The user sets how hard an air cylinder brakes at each end by turning a throttle screw. Heights are from the edge of its valve seat.

- Seat: a 3.5 mm hole, with air entering from below.
- Housing thread: M6 × 0.5, from 12 to 23 mm.
- Seal bore: 7 H8, from 23.5 to 31.6 mm, for an O-ring of 4.5 × 1.5 mm.
- A circlip at 34.5 mm must stop the screw from coming out under pressure.
- Adjustment from fully shut to fully open over about seven turns, by a key from above.
- Air at about 10 bar pushes outward with up to 40 N.
- −10 to +60 °C. Annual need: 10,000.

Seven turns of a 0.5 mm thread lift the needle 3.5 mm, so shut, its top must stand at 31 mm. With a tip that reaches 3 mm below the seat's edge, that makes it 34 mm long.

The cone narrows from 4.5 to 2.5 mm over 6 mm and closes on the seat's edge at half its length. The first turn opens a ring about 0.08 mm wide, or 0.9 mm². At full lift the tip is clear of the hole.

The 9.5 mm thread, less its end chamfer, keeps 6 mm of engagement when fully open. The O-ring's groove is 4.5 mm below the top, where it stays in the 7 mm bore over the whole travel. The 6.9 mm head meets the circlip.

Free-cutting brass suits the fine thread and the cone, which are turned in one chucking with the groove. A 2.5 mm hexagon is broached in the head.

CAD program (CadQuery, mm):

```python
"""Cushion needle. z = 0 at the socket's end: head with its O-ring groove, fine thread, stem and throttle cone."""

import math
import cadquery as cq

LEAD = 0.5  # chamfer on fits and mouths
NEEDLE_D = 6
NEEDLE_PITCH = 0.5
NEEDLE_HEAD_D, NEEDLE_HEAD_L, NEEDLE_THREAD_L, NEEDLE_STEM_D, NEEDLE_TIP_D = 6.9, 7, 9.5, 4.5, 2.5
NEEDLE_L, NEEDLE_CONE_L, NEEDLE_KEY, NEEDLE_KEY_DEPTH, NEEDLE_PILOT = 34, 6, 2.5, 3, 2.6
NEEDLE_GLAND_D = 4.6
NEEDLE_GLAND_W = 2
NEEDLE_GLAND_AT = 4.5
DRILL_POINT = math.tan(math.radians(31))  # height of a 118 degree point, in radii


def drilled(d, depth):
    """The room of a drilled hole from z = 0 downward."""
    return (
        cq.Workplane("XZ")
        .polyline([(0, 0), (d / 2, 0), (d / 2, -depth), (0, -depth - DRILL_POINT * d / 2)])
        .close()
        .revolve(360, (0, 0), (0, 1))
    )


def hex_socket(across_flats, depth):
    return cq.Workplane("XY").polygon(6, across_flats / math.cos(math.pi / 6)).extrude(-depth)


head, gland, stem = NEEDLE_HEAD_D / 2, NEEDLE_GLAND_D / 2, NEEDLE_STEM_D / 2
upper, lower = NEEDLE_GLAND_W / 2 - NEEDLE_GLAND_AT, -NEEDLE_GLAND_W / 2 - NEEDLE_GLAND_AT
start = -NEEDLE_HEAD_L - 3 * NEEDLE_PITCH
end = start - NEEDLE_THREAD_L
pilot, socket = drilled(NEEDLE_PILOT, NEEDLE_KEY_DEPTH + LEAD), hex_socket(NEEDLE_KEY, NEEDLE_KEY_DEPTH)
needle = (
    cq.Workplane("XZ")
    .polyline([
        (0, 0), (head, 0), (head, upper), (gland, upper), (gland, lower), (head, lower),
        (head, LEAD / 2 - NEEDLE_HEAD_L), (head - LEAD / 2, -NEEDLE_HEAD_L), (NEEDLE_D / 2 - NEEDLE_PITCH, -NEEDLE_HEAD_L),
        (NEEDLE_D / 2 - NEEDLE_PITCH, start), (NEEDLE_D / 2, start), (NEEDLE_D / 2, end + LEAD), (NEEDLE_D / 2 - LEAD, end),
        (stem, end), (stem, NEEDLE_CONE_L - NEEDLE_L), (NEEDLE_TIP_D / 2, -NEEDLE_L), (0, -NEEDLE_L),
    ])
    .close()
    .revolve(360, (0, 0), (0, 1))
    .cut(pilot)
    .cut(socket)
)

result = needle
```
